Job: let a child tighten and loosen big plastic toy bolts and nuts.

- Bolt heads and nuts are hexagons, 24 mm across flats, corners rounded to 2.5 mm, 7 and 12 mm high.
- A child pulls at the end of the handle with about 20 N.
- The tool hangs parallel to a board, 22 mm in front of it, in a forward-open notch 15 mm wide, in a rack 9 mm thick, held up by its head. Other tools hang 80 mm to either side; a hammer there reaches 33 mm towards it.
- Below the rack's top there are 220 mm down to the worktop.
- Used by children from three up, often as a drumstick.
- 20,000 a year, and it should cost next to nothing.

A flat shape routed from 6 mm plywood is the cheapest tool we can make, and crossed plies keep the prongs from splitting off as solid wood would. It is tumbled and painted.

The mouth is 25 mm wide, 1 more than the hexagon, so a child finds the fit without aiming. Its floor is a 120 degree vee that takes the hexagon's corner and centres it.

The head is 47 mm wide, which leaves prongs 11 mm wide at the root. A pull of 20 N at 108 mm is about 2.2 N m. It presses some 200 N on a prong, 12 mm from its root: about 20 MPa, the highest stress in the tool and worth a trial.

The neck is 13 mm wide and drops into the 15 mm notch with the head resting above. The handle then widens to 26 mm for the hand. Overall it is about 130 mm long. Inside corners keep the cutter's R2.2 and the rims are rounded to R1.

The model, in CadQuery:

```python
"""Wrench. The jaw takes the hexagons of the play bolts and nuts."""

from math import radians, tan
import cadquery as cq

SMALL_EDGE_R = 1
PLAY = 0.5
TOOL_T, TOOL_CORNER_R = 6, 2.2
WRENCH_HEAD_W, WRENCH_HEAD_RISE, WRENCH_NECK_W, WRENCH_NECK_L, WRENCH_END_D, WRENCH_L = 47, 6, 13, 38, 26, 107
HEX_AF = 24

neck, end, gap = WRENCH_NECK_W / 2, WRENCH_END_D / 2, HEX_AF / 2 + PLAY

handle = (
    cq.Workplane("XY")
    .moveTo(-end, end - WRENCH_L)
    .lineTo(-neck, -WRENCH_NECK_L)
    .lineTo(-neck, 0)
    .lineTo(neck, 0)
    .lineTo(neck, -WRENCH_NECK_L)
    .lineTo(end, end - WRENCH_L)
    .tangentArcPoint((-end, end - WRENCH_L), relative=False)
    .close()
    .extrude(TOOL_T)
)
head = (
    cq.Workplane("XY")
    .center(0, WRENCH_HEAD_RISE / 2)
    .slot2D(WRENCH_HEAD_RISE + WRENCH_HEAD_W, WRENCH_HEAD_W, 90)
    .extrude(TOOL_T)
)
flank = gap * tan(radians(30))
jaw = (
    cq.Workplane("XY")
    .polyline([(0, 0), (gap, flank), (gap, WRENCH_HEAD_W), (-gap, WRENCH_HEAD_W), (-gap, flank)])
    .close()
    .extrude(TOOL_T)
)

result = (
    handle.union(head)
    .cut(jaw)
    # The corners of the jaw and the neck, not the smooth joints farther out
    .edges("|Z")
    .filter(lambda e: abs(e.Center().x) < gap + 0.1)
    .fillet(TOOL_CORNER_R)
    .faces("|Z")
    .edges()
    .fillet(SMALL_EDGE_R)
)
```
